The housing joins a worm reducer to a hull wall and supports the sprocket's shaft outside it.

- Datum: the reducer's face, lengths outward. The reducer has a 70 mm spigot 2.5 mm high, a 40 mm hub that stands out 3.5 mm, and four M8 threads on an 85 mm circle.
- The hull wall and a frame plate fill 15 to 21.5 mm, with a 66.5 mm hole and clearance holes for the M8 screws.
- A 6205 bearing (25 × 52 × 15) belongs at 54 to 69 mm, and a 35 × 52 × 7 shaft seal at 75.5 to 82.5 mm. The bearing must not move outward.
- The sprocket's hub turns from 86 mm on.
- The bearing takes 1.5 kN radially.
- Mud and water outside, a dry hull inside. It goes in from inside the hull. 80 a year.

All the faces that matter are round and share one axis, so the housing is turned. 6061 keeps it light and is anodised against water.

- **Flange.** 110 mm across and 15 mm thick, it fills the space between reducer and wall. Four 9 mm holes let the same screws clamp plate, wall, housing and reducer. A 70.05 mm recess, 4 mm deep, centres the reducer and clears its hub. Water gets in through the 0.25 mm gap round the nose and past the screws, so the flange's outer face and the four screws are bedded on liquid gasket.
- **Nose.** 66 mm outside, so it passes through the wall from inside, and 83 mm long overall, which leaves 3 mm to the turning hub. The bearing's 1.5 kN acts 46.5 mm beyond the flange: 70 N m on a 66 / 45 mm tube of 22,100 mm³ is 3 MPa.
- **Bearing.** The seat is 51.99 mm, a light press. A shoulder at 54 mm stops the bearing inward and a circlip groove at 69 mm outward. The same bore runs on to the mouth and takes the seal.

CAD program (CadQuery, mm):

```python
"""Drive housing."""

import math
import cadquery as cq

CLEAR = {3: 3.2, 4: 4.5, 5: 5.5, 6: 6.6, 8: 9, 10: 11, 12: 13}
DRIVE_BEARING = (25, 33.6, 52, 15)  # 6205
BORE_CLIP_GROOVE = 55
BORE_CLIP_SLOT = 2.15
REDUCER_PCD = 85
HOUSING_FLANGE, HOUSING_FLANGE_T, HOUSING_NOSE, HOUSING_L, HOUSING_BORE = 110, 15, 66, 83, 45
HOUSING_RECESS, HOUSING_RECESS_DEPTH = 70.05, 4
DRIVE_BEARING_Z = 54
DRIVE_SHOULDER = DRIVE_BEARING_Z + DRIVE_BEARING[3]
HOUSING_SEAT = 51.99


def half_section(corners):
    """A turned piece's half section, from (diameter, z) corners."""
    return cq.Workplane("XZ").polyline([(d / 2, z) for d, z in corners]).close()


def circle_of(pcd, count, start=45):
    return [(pcd / 2 * math.cos(math.radians(start + 360 * k / count)), pcd / 2 * math.sin(math.radians(start + 360 * k / count))) for k in range(count)]


REDUCER_BOLTS = circle_of(REDUCER_PCD, 4)

seat, slot = HOUSING_SEAT, DRIVE_SHOULDER + BORE_CLIP_SLOT
housing = half_section([(HOUSING_RECESS + 1, 0), (HOUSING_FLANGE - 2, 0), (HOUSING_FLANGE, 1), (HOUSING_FLANGE, HOUSING_FLANGE_T), (HOUSING_NOSE, HOUSING_FLANGE_T),
                        (HOUSING_NOSE, HOUSING_L - 1), (HOUSING_NOSE - 2, HOUSING_L), (seat + 1, HOUSING_L), (seat, HOUSING_L - 0.5), (seat, slot), (BORE_CLIP_GROOVE, slot),
                        (BORE_CLIP_GROOVE, DRIVE_SHOULDER), (seat, DRIVE_SHOULDER), (seat, DRIVE_BEARING_Z), (HOUSING_BORE, DRIVE_BEARING_Z), (HOUSING_BORE, HOUSING_RECESS_DEPTH),
                        (HOUSING_RECESS, HOUSING_RECESS_DEPTH), (HOUSING_RECESS, 0.5)]).revolve(360, (0, 0, 0), (0, 1, 0))
housing = housing.cut(
    cq.Workplane("XY").pushPoints(REDUCER_BOLTS).circle(CLEAR[8] / 2).extrude(HOUSING_FLANGE_T)
)

result = housing
```
